Loose wiring inside a robot arm can rub on the small 48 V board at a joint's output end. A plate in front of the board prevents this. Positions are from the joint's axis.

- Mounting: three hexagon posts, 3 mm across flats, with M2 threads, on a 16.5 mm radius at 60°, 180° and 300°. They stand 3 mm off the board.
- Two wire terminals of bare metal, for the 48 V supply and its return, 5 mm tall, fill x from 7.2 to 11 and y from −7.1 to −0.4. Their wires enter from the front.
- Four signal joints, on a 7 mm radius within 19° either side of 236°, stay open to a test probe.
- A 4.5 mm cable leaves along the axis and may swing a little.
- The board should stay visible, and the plate must insulate.
- Room: a 43.4 mm bore. 1,500 a year.

Clear polycarbonate insulates, shows the board and doesn't shatter when a wire is pulled across it. The shape is flat, so it is milled from 1 mm sheet with a 1 mm cutter and needs no mould. A laser would char and brown the edges.

The plate is a 30 mm disc with three ears, 4.2 mm wide, that cover the posts. The terminals are bare metal at 48 V and taller than 3 mm posts: a plate on those would need a notch for them, and loose wiring could still rub on the 1 mm that stands proud. So posts of 6 mm are asked of the output board's designer, and this plate doesn't fit on shorter ones. They put it 1 mm clear of the terminals and its front 2 mm beyond them. Two 2.5 mm holes, at x 9.1 and y −5.7 and −1.8, let the wires in once the plate is on. With the plate's screw heads, 0.9 mm high, the joint grows by 2.9 mm, from 68.9 to 71.8 mm, and the next link's designer is asked to leave room for that.

An arc-shaped window from 6 to 9.6 mm radius uncovers the four signal joints. A 1 mm web separates it from the 10 mm centre hole, which gives the cable room to swing. The window's corners are rounded, since a sharp inner corner would start a crack. The six inner corners where the ears meet the disc are rounded too, to the cutter's own 0.5 mm.

The part in CadQuery (millimetres):

```python
"""Guard plate. Its front is at z = 0, and the board lies toward +z."""

import math

import cadquery as cq

GUARD_T = 1
M2_CLEAR = 2.2
EAR_R = 16.5
EAR_W = 4.2
GUARD_POST_N, GUARD_POST_ANGLE = 3, 60
OUT_BOARD_D = 30
GUARD_HOLE_D = 10
OUT_PIN_ANGLE = 236
GUARD_WIRES_AT, GUARD_WIRE_D = [(9.1, -5.7), (9.1, -1.8)], 2.5  # over the terminals, which end 1 mm behind the plate on 6 mm posts
EAR_CORNER_R = 0.5
WINDOW_R, WINDOW_ARC = (6, 9.6), 68


def polar(r, angle):
    return r * math.cos(math.radians(angle)), r * math.sin(math.radians(angle))


def guard():
    """Keeps the arm's wiring off the output board."""
    ears = (
        cq.Workplane("XY")
        .polarArray(EAR_R - 2, GUARD_POST_ANGLE, 360, GUARD_POST_N)
        .slot2D(4 + EAR_W, EAR_W)
        .extrude(GUARD_T)
    )
    plate = (
        cq.Workplane("XY")
        .circle(OUT_BOARD_D / 2)
        .circle(GUARD_HOLE_D / 2)
        .extrude(GUARD_T)
        .union(ears)
    )
    # where the ears meet the disc; the circle's own start, at y = 0, is no corner
    plate = (
        plate.edges("|Z")
        .filter(lambda e: OUT_BOARD_D / 2 - 0.01 < math.hypot(e.Center().x, e.Center().y) < OUT_BOARD_D / 2 + 0.01
                and abs(e.Center().y) > 1)
        .fillet(EAR_CORNER_R)
    )
    plate = plate.pushPoints(GUARD_WIRES_AT).circle(GUARD_WIRE_D / 2).cutThruAll()
    plate = (
        plate.polarArray(EAR_R, GUARD_POST_ANGLE, 360, GUARD_POST_N)
        .circle(M2_CLEAR / 2)
        .cutThruAll()
    )

    # over the solder joints of the bus pins
    inner, outer = WINDOW_R
    start, end = OUT_PIN_ANGLE - WINDOW_ARC / 2, OUT_PIN_ANGLE + WINDOW_ARC / 2
    window = (
        cq.Workplane("XY")
        .moveTo(*polar(inner, start))
        .lineTo(*polar(outer, start))
        .threePointArc(polar(outer, OUT_PIN_ANGLE), polar(outer, end))
        .lineTo(*polar(inner, end))
        .threePointArc(polar(inner, OUT_PIN_ANGLE), polar(inner, start))
        .close()
        .extrude(GUARD_T)
        .edges("|Z")
        .fillet(0.6)
    )
    return plate.cut(window)


result = guard()
```
